- Purpose: to straighten the outer joint of a prosthetic finger when the cord that bends it goes slack.
- The moving part weighs 5 g, with its centre about 20 mm from the joint. The joint travels from 0 to 95 degrees.
- Place: round the joint's axis, in two facing pockets, one in each part. Their floors are 3.85 mm apart. Each pocket is 7.7 mm across, round a boss of 4.9 mm.
- Hold: each pocket has a groove 0.9 mm wide and 4.5 mm long, running off square to the axis. With the joint straight the two grooves point in opposite directions.
- The joint has a little side play, and the spring must not climb out of its grooves.
- Sweat; many thousands of bends.
- 200 a year.

Gravity asks about 0.05 N × 20 mm = 1 N mm. A torsion spring fits round the axis and works directly on the two parts.

Wire of 0.5 mm in five turns at a mean radius of 3.2 mm gives about 5.9 N mm per radian. Fitted with 30 degrees of preload it pushes with 3 N mm when straight and 13 N mm at 95 degrees. That bends the wire to about 1,050 MPa, which calls for hard-drawn spring wire; 301 also stands sweat.

The coil tightens as the joint bends. At the end its bore is still about 5.5 mm, clear of the 4.9 mm boss.

It is wound open, at a pitch of 0.75 mm, so it is 4.3 mm long in a room of 3.85. Each leg, 4.2 mm long and square to the axis, is therefore always pressed on to the floor of its groove, whatever the side play.

CAD program (CadQuery, mm):

```python
"""Return spring. A torsion spring about Z; it is wound tighter as the joint bends.

Drawn as it is turned in place with the joint bent 25 degrees, not as it is made.
It is made with 55 degrees less turn: five turns less 30 degrees, which are the preload.
"""

import math
import cadquery as cq

FLEX = 25
BASE_R = 5
DRUM_R = 5
CURL = BASE_R / DRUM_R  # degrees of this joint for one of the joint at the finger's root, which is drawn bent by FLEX
WIRE, COIL_R, COIL_TURNS, COIL_PITCH, LEG = 0.5, 3.2, 5, 0.75, 4.2  # wound open, so that each leg presses on the floor of its groove


def polar(r, angle):
    return r * math.cos(math.radians(angle)), r * math.sin(math.radians(angle))


def spring_path():
    coil = cq.Wire.makeHelix(COIL_PITCH, COIL_PITCH * (COIL_TURNS + FLEX * CURL / 360), COIL_R).Edges()[0]
    first, last = (cq.Vector(*polar(LEG, 90 + angle)) for angle in (0, FLEX * CURL))  # the legs stand square to the axis, and lie flat in their grooves
    start, end = coil.startPoint(), coil.endPoint()
    return cq.Wire.assembleEdges([cq.Edge.makeLine(start - first, start), coil, cq.Edge.makeLine(end, end + last)])


path = spring_path()
spring = (
    cq.Workplane("ZX", origin=(COIL_R, -LEG, 0))
    .circle(WIRE / 2)
    .sweep(cq.Workplane(obj=path), transition="transformed")
)

result = spring
```
